- Job: the earthed body of a 1U rack power strip. It holds a row of moulded outlet modules between two rack ears.
- Datum: back face z = 0, centreline y = 0, mid-length x = 0. The ears seat at x = ±216.
- Modules: faces 38.7 wide, from z = 40.2 to 43; boxes behind them 28.4 wide. Toes 21 long reach out to y = ±17 with their tops at z = 37.1. Hooks hang to z = 38.7 at y = ±15.9 to ±17.5.
- Ears: No. 4 screws (2.9 mm) enter each end by 11.2 mm at y = ±16.5, z = 10.5 and 32.5.
- Circuit board: 37.6 wide, 1.2 thick, underside at z = 3.7.
- Through the back: a strain relief, 15.9 round with flats 14 apart across x, at (205, 5.3); an M4 stud at (209.8, -8.8).
- Rack height limit: 43.66 mm.
- Loads: 67 N on a module, in or out; 156 N sideways at the face.
- Dry rooms; 30,000 a year.

Everything except the two back openings can run the full length, so this is an extrusion: 6063-T6, sawn to 432 mm, milled and powder coated, with bare ends for earthing.

The section is a channel 41 mm wide with 1.3 mm walls. Lips 1.2 mm thick reach in to y = ±14.45, 0.25 mm clear of the boxes. Under half of a 67 N pull, a lip sees at most 33.5 x 4.75 / (21 x 1.2² / 6) = 32 MPa. A bead 1.5 mm high on each lip carries the faces and gives the hooks something to hold, so both walls share a sideways pull.

The screw ports have a 2.3 mm bore, in which the screws form their own thread. Each is open over 70° toward the inside, which keeps the section free of closed hollows. Grooves 1.6 mm high take the board with 0.2 mm above and below.

Ten ribs 0.3 mm high on one side stop 17 mm short of each end.

The model, in FreeCAD:

```python
"""Housing. The ears seat on its bare ends."""

from math import radians, tan
import FreeCAD as App
import Part
from FreeCAD import Vector

BODY_L, BODY_H, RIM, CORNER_R = 432, 43, 0.9, 0.4
BODY_W = 41
WALL, LIP_T, LIP_PLAY, BEAD_H, GUIDE_W = 1.3, 1.2, 0.2, 1.5, 1.4
PORT_Y, PORT_PITCH = 16.5, 22
PORT_D, PORT_R, PORT_NECK, PORT_MOUTH = 2.3, 2.4, 3.2, 70
RIBS, RIB_PITCH, RIB_W, RIB_H, RIB_SHORT = 10, 2.8, 2.2, 0.3, 17
STUD_AT = (209.8, -8.8)
STUD_D = 4
FACE_T = 2.8
PLAY = 0.25
BOX_W = 28.4
BOARD_T = 1.2
BOARD_Z = 3.7
CORD_AT = (205, 5.3)
BUSH_D, BUSH_FLATS, BUSH_CORNER_R = 15.9, 14, 4
LIP_Y = BOX_W / 2 + PLAY
PORTS = [(PORT_Y, (BODY_H + z) / 2) for z in (-PORT_PITCH, PORT_PITCH)]


def bar(points, length):
    """A closed outline of (y, z) points, extruded along X and centred on the origin."""
    outline = [Vector(-length / 2, y, z) for y, z in points]
    return Part.Face(Part.makePolygon(outline + outline[:1])).extrude(Vector(length, 0, 0))


def rod(radius, y, z):
    """A round bar along the whole body, its seam towards -Y."""
    cylinder = Part.makeCylinder(radius, BODY_L, Vector(-BODY_L / 2, y, z), Vector(1, 0, 0))
    return cylinder.rotated(Vector(0, y, z), Vector(1, 0, 0), 90)


def housing_channel():
    """The extruded channel without its ribs: beaded lips for the modules, guides for the board, four open screw ports."""
    outside, inside, bead_top = BODY_W / 2, BODY_W / 2 - WALL, BODY_H - FACE_T - LIP_PLAY
    lip_top, guide_y = bead_top - BEAD_H, inside - GUIDE_W
    slot_floor, slot_roof = BOARD_Z - LIP_PLAY, BOARD_Z + BOARD_T + LIP_PLAY
    half = bar([
        (0, 0), (outside, 0), (outside, BODY_H), (outside - RIM, BODY_H), (outside - RIM, lip_top),
        (LIP_Y + LIP_T, lip_top), (LIP_Y + LIP_T, bead_top), (LIP_Y, bead_top), (LIP_Y, lip_top - LIP_T), (inside, lip_top - LIP_T),
        (inside, slot_roof + LIP_T), (guide_y, slot_roof + LIP_T), (guide_y, slot_roof), (inside, slot_roof),
        (inside, slot_floor), (guide_y, slot_floor), (guide_y, WALL), (0, WALL),
    ], BODY_L)
    corners = [e for e in half.Edges if e.Length > BODY_L - 1 and e.CenterOfMass.y > CORNER_R]
    half = half.makeFillet(CORNER_R, corners)

    neck = outside - PORT_Y
    reach = 2 * PORT_R
    mouth = reach * tan(radians(PORT_MOUTH / 2))
    walls, openings = [], []
    for y, z in PORTS:
        walls.append(Part.makeBox(BODY_L, neck, PORT_NECK, Vector(-BODY_L / 2, y, z - PORT_NECK / 2)))
        walls.append(rod(PORT_R, y, z))
        openings.append(rod(PORT_D / 2, y, z))
        openings.append(bar([(y, z), (y - reach, z + mouth), (y - reach, z - mouth)], BODY_L))
    half = half.multiFuse(walls)
    for opening in openings:
        half = half.cut(opening)
    half = half.removeSplitter()
    return half.fuse(half.mirror(Vector(0, 0, 0), Vector(0, 1, 0))).removeSplitter()


def housing_ribs():
    length = BODY_L - 2 * RIB_SHORT
    y = BODY_W / 2
    ribs = []
    for i in range(RIBS):
        z = BODY_H / 2 + (i - (RIBS - 1) / 2) * RIB_PITCH
        ribs.append(bar([
            (y, z - RIB_W / 2), (y + RIB_H, z + RIB_H - RIB_W / 2), (y + RIB_H, z + RIB_W / 2 - RIB_H), (y, z + RIB_W / 2),
        ], length))
    return ribs


def bush_section():
    """The double-D hole of a 5/8 inch strain relief bushing."""
    x, y = CORD_AT
    disc = Part.makeCylinder(BUSH_D / 2, WALL, Vector(x, y, 0))
    flats = Part.makeBox(BUSH_FLATS, 2 * BUSH_D, WALL, Vector(x - BUSH_FLATS / 2, y - BUSH_D, 0))
    section = disc.common(flats).Solids[0]
    corners = [
        e for e in section.Edges
        if len(e.Vertexes) == 2 and abs(e.Vertexes[0].Z - e.Vertexes[1].Z) > WALL / 2
    ]
    return section.makeFillet(BUSH_CORNER_R, corners)


stud_hole = Part.makeCylinder(STUD_D / 2, WALL, Vector(*STUD_AT, 0))
cord_hole = bush_section()

housing = housing_channel().multiFuse(housing_ribs()).cut(stud_hole).cut(cord_hole).removeSplitter()

result = housing
Part.show(result)
```
